Closes the upper front of a tube frame, and comes off for access.

- Datum: a line up the 45-degree front, in the plane of the two 30 mm side tubes' axes.
- The tubes spread from 213 mm either side of the centre line at 243 mm along the datum to 234 mm at 374 mm.
- Two welded tabs lie 268 mm along, 181 mm either side. Two more lie level, 199 mm either side, about 19 mm behind the line where slope and level top meet. All take M6 bolts.
- The tabs' faces on the slope are 12.5 mm above the datum plane, and meet the plane of the level tabs' faces 374 mm along.
- The level part also takes two grommets for 20 mm holes, 110 mm either side, and the slope a spare opening for a panel switch.
- Knocked in vans, shaken by an engine, wet.
- 3,000 a year.

Since the plate has to lie on tabs at two angles, it is one sheet with a 45-degree fold: the main panel follows the slope, and a 44 mm flange lies level on the rear tabs. I laser cut it from 1.5 mm S235, fold it with a 1.5 mm inside radius and paint it.

A panel about 400 mm wide in thin sheet would drum, so the lower edge is turned down by 16 mm as a stiffener. The sides follow the tubes' spread with 2 mm of gap, which leaves room for paint and for the frame's welding error. On the tabs, the panel's face ends up 14 mm above the tubes' axes, 1 mm below their crests; the bolt heads on the slope stand 5 mm above them.

The four bolt holes are 7 mm for M6. The grommet holes and the 26 × 20 mm switch slot are cut in the same laser run.

CAD program (CadQuery, mm):

```python
"""Faceplate."""

from math import hypot, pi, sqrt, tan
import cadquery as cq

TUBE = 30
LOW_Y = 175
TOP_Y = 240
TOP_Z = 668
NOSE_X = -171
NOSE_Z = 377
SLOPE_RISE = TOP_Z - NOSE_Z  # the front slopes at 45 degrees
FLARE = (TOP_Y - LOW_Y) / (SLOPE_RISE * sqrt(2))
SLOPE = cq.Plane((NOSE_X, 0, NOSE_Z), (1, 0, 1), (-1, 0, 1))
THIN = 1.5  # sheet; every inside bend radius is one thickness
PLATE_Z, PLATE_LIP = 14, 16  # the sloping plates' face above the tubes' middle
FACEPLATE = (243, 374)
FACEPLATE_TOP = 44
TAB_BOLT = 21
TAB_HOLE = 7
TAB_AT = 268
TOP_X = 103
GROMMETS, GROMMET_HOLE = [(TOP_X, -110), (TOP_X, 110)], 20


def tube_y(along):
    """Half the distance between the sloping tubes."""
    return LOW_Y + FLARE * along


def between_tubes(start, end, inset):
    return [(start, inset - tube_y(start)), (end, inset - tube_y(end)), (end, tube_y(end) - inset), (start, tube_y(start) - inset)]


def tab_holes(x, y, slant):
    """The bolts of two tabs whose lips lie on the tubes that pass at y, at a slant."""
    bolt_y = y - (TUBE / 2 + TAB_BOLT) * hypot(1, slant)
    return [(x, -bolt_y), (x, bolt_y)]


FACE_TOP_Z = SLOPE.toWorldCoords((FACEPLATE[1], 0, PLATE_Z - THIN / 2)).z + THIN / 2

(start, end), face, run = FACEPLATE, PLATE_Z - THIN / 2, FACEPLATE_TOP / sqrt(2)
half = THIN / 2
mitre = half * tan(pi / 8)
skew = half / sqrt(2)

# sheet with sharp bends, then the bend radii
outer = [(start - half, face + half), (end + mitre, face + half)]
inner = [(end - mitre, face - half), (start + half, face - half)]
plate = (
    cq.Workplane("XZ")
    .polyline([
        (start - half, PLATE_Z - PLATE_LIP),
        *outer,
        (end + run + skew, face - run + skew),
        (end + run - skew, face - run - skew),
        *inner,
        (start + half, PLATE_Z - PLATE_LIP),
    ])
    .close()
    .extrude(TOP_Y, both=True)
)
for corners, radius in ((outer, 2 * THIN), (inner, THIN)):
    for x, z in corners:
        plate = plate.edges(cq.selectors.NearestToPointSelector((x, 0, z))).fillet(radius)

# sides that follow the tubes
inset = TUBE / 2 * hypot(1, FLARE) + 2
plate = plate.intersect(
    cq.Workplane("XY").polyline(between_tubes(start - 5, end + 50, inset)).close().extrude(50, both=True)
)

# tab holes in the sloping face
sloping = cq.Workplane("XY", origin=(0, 0, PLATE_Z))
plate = plate.cut(
    sloping.pushPoints(tab_holes(TAB_AT, tube_y(TAB_AT), FLARE)).circle(TAB_HOLE / 2).extrude(-2 * THIN)
)

# tab and grommet holes in the level top
level = cq.Workplane(cq.Plane(SLOPE.toLocalCoords(cq.Vector(0, 0, FACE_TOP_Z)), (1, 0, -1), (1, 0, 1)))
top_tabs = tab_holes(TOP_X, tube_y((TOP_X - NOSE_X) * sqrt(2)), FLARE * sqrt(2))
plate = plate.cut(level.pushPoints(top_tabs).circle(TAB_HOLE / 2).extrude(-2 * THIN))
plate = plate.cut(level.pushPoints(GROMMETS).circle(GROMMET_HOLE / 2).extrude(-2 * THIN))

# spare hole for a key switch
plate = plate.cut(sloping.center(start + 24, 130).slot2D(26, 20).extrude(-2 * THIN))

result = plate
```
